Datum: the hip hinge of a wheelchair's back panel, with the panel flat. Distances run toward the head.
- The panel only rests on the linkage that raises it. When a carer pushes on the panel's handle, this part must keep it from folding forward.
- It is welded to two cross tubes, 20 x 20 mm, at 30 and 330 mm. Their undersides lie 10.5 mm below the datum.
- It catches a round cross stub of the linkage, 16 mm in diameter, with its axis 26 mm below the datum. The stub is at 408 mm with the back flat, 362 at 30 degrees, 328 at 45 and 254 fully up.
- With the back flat, the panel must lift freely off the stub.
- Load on each of two: 340 N at 254 mm, 155 N at 328 mm, downward from the panel.
- The stub is free between 6 and 19 mm either side of the middle.
- 600 a year.

The stub moves along the panel as the back rises, so the catch is a long finger under its path, open toward the head. The tip is at 390 mm. With the back flat the stub starts at 400, so the panel lifts away freely; from about 30 degrees the stub lies fully over the finger.

The slot is 25.5 mm high and leaves 2 mm under the stub. It ends at 237 mm, 9 short of the stub's last position.

A 4 mm plate of S355, laser cut, fits the free width beside the linkage. Its upper web is 280 long and 18 high, and stands between the two cross tubes, welded to their faces.

The finger is 18 mm deep at its root and tapers to the tip. The worst case is mid-travel: 155 N x 91 mm / 216 mm³ = 65 MPa. Fully up, the force is greater but acts only 17 mm from the root.

CAD program (CadQuery, mm):

```python
"""Back hook, drawn with the panel flat. The hip hinge is the origin; the head lies toward -x, and +y is up.
Its finger lies under the linkage's stub from 15 degrees up, so that a push on the handle drives the wheelchair.
Flat, the stub has run out past the tip, and the panel can lift off it."""

import math
import cadquery as cq

DECK_TUBE = (20, 20, 1.5)
STUB_D = 16
HIP_X = -140
BAR_H = 21
SHEET_T = 1
UNDER = BAR_H / 2 - SHEET_T - DECK_TUBE[1]  # underside of the cross tubes, from the hinge line
LIFTER_X = -690
CROSS_X = {"back": (-170, -470, LIFTER_X, -962.5), "seat": (-110, 80), "thigh": (140, 300), "calf": (370, 515, 660), "foot": (730, 880)}
RAIL_DROP = 26
BACK_HOOK = (250, 390)
BACK_HOOK_T = 4
BACK_HOOK_PLAY = 2
FINGER_H = 18


def add2(a, b, k=1):
    return (a[0] + k * b[0], a[1] + k * b[1])


def polar(radius, angle):
    return (radius * math.cos(math.radians(angle)), radius * math.sin(math.radians(angle)))


def heading(a, b):
    x, y = add2(b, a, -1)
    return math.degrees(math.atan2(y, x))


def outline(corners):
    """A closed wire like a belt round circles (x, y, radius), anticlockwise. A negative radius is an inside corner."""
    runs = []
    for a, b in zip(corners, corners[1:] + corners[:1]):
        normal = heading(a[:2], b[:2]) - math.degrees(math.acos((a[2] - b[2]) / math.dist(a[:2], b[:2])))
        runs.append((add2(a, polar(a[2], normal)), add2(b, polar(b[2], normal)), normal))
    belt = cq.Workplane("XY").moveTo(*runs[-1][1])
    for corner, before, after in zip(corners, runs[-1:] + runs[:-1], runs):
        if corner[2]:
            turn = (after[2] - before[2]) % 360 if corner[2] > 0 else -((before[2] - after[2]) % 360)
            belt = belt.threePointArc(add2(corner, polar(corner[2], before[2] + turn / 2)), after[0])
        belt = belt.lineTo(*after[1])
    return belt.close()


def plate(thick, corners):
    """A flat blank about z = 0."""
    return outline(corners).extrude(thick / 2, both=True)


near, far = CROSS_X["back"][0] - HIP_X - DECK_TUBE[0] / 2, CROSS_X["back"][1] - HIP_X + DECK_TUBE[0] / 2
(throat, tip), top = BACK_HOOK, UNDER + FINGER_H
finger = -RAIL_DROP - STUB_D / 2 - BACK_HOOK_PLAY
corners = [(near, top, 0), (far, top, 0), (far, UNDER, 0), (-throat, (UNDER + finger) / 2, (finger - UNDER) / 2), (15 - tip, finger, 0), (3 - tip, finger - 8, 3),
           (22 - throat, finger - FINGER_H + 12, 12), (50 - throat, UNDER - 12, -12), (near, UNDER, 0)]

result = plate(BACK_HOOK_T, corners)
```
